A wooden rolling rattle for babies runs on two of these wheels, which also hold its cage together. Sizes are from the wheel's axis and its inner face.

- Eight beech rods, 9.9 mm in diameter, stand square to the inner face, evenly spaced on a 79 mm circle. Each reaches 9.5 mm behind that face, and its end has a 1 mm chamfer. Straight flutes, 0.3 mm deep at a 1.2 mm pitch, are pressed into the last 8 mm.
- Rod lengths vary by up to 0.3 mm, which must not hold the wheel off.
- Each rod must stay in for good under a 90 N pull.
- No rod may show on the outer face.
- The rods must clear a rug with a 4 mm pile.
- Room: 120 mm in diameter, and 25 mm outwards from the inner face.
- Mass: 85 g at most.
- Edges that a child can touch: rounded to at least 3 mm.
- It is chewed, wiped and dropped from 1.36 m.
- Quantity: 2,000 a year.

The rods decide most of this wheel. They reach out to a radius of 44.45 mm, so a 100 mm disc keeps them 5.55 mm off the floor, clear of the pile.

Each rod is glued into a blind hole, 10 mm in diameter and 10 mm deep. That leaves 0.1 mm of play for glue and 0.5 mm beyond the rod's end for spare glue and long rods. The rod's flutes let air and glue rise out of the hole as it goes in. The glued wall is π x 9.9 x 8.5 = 264 mm² before fluting; even if the flutes took half of it, 90 N would give only 0.68 MPa. With 4 mm of wood under the holes, the disc is 14 mm thick.

Both rims are rounded to 5 mm. The flat inner face then ends at a radius of 45 mm, just outside the holes at 44.5 mm; a 6 mm rounding would cut into them.

The material is beech, about 72 g a disc at 0.72 g/cm³. It is routed from board, with holes and tread cut in one set-up so that it rolls true, then sanded, and oiled once the cage is glued.

CAD program (CadQuery, mm):

```python
"""End disc. The inner face lies on z = 0; the grain runs along x."""

import cadquery as cq

DISC_D = 100
DISC_T = 14
RIM_R = 5
PITCH_D = 79
DOWELS = 8  # evenly spaced
HOLE_D = 10
HOLE_DEPTH = 10  # blind, with a flat floor
STEP = 360 / DOWELS

disc = (
    cq.Workplane("XY")
    .circle(DISC_D / 2)
    .extrude(-DISC_T)
    .edges("%CIRCLE")
    .fillet(RIM_R)
    .faces(">Z")
    .workplane(origin=(0, 0, 0))
    .polarArray(PITCH_D / 2, STEP / 2, 360, DOWELS)
    .hole(HOLE_D, HOLE_DEPTH)
)

result = disc
```
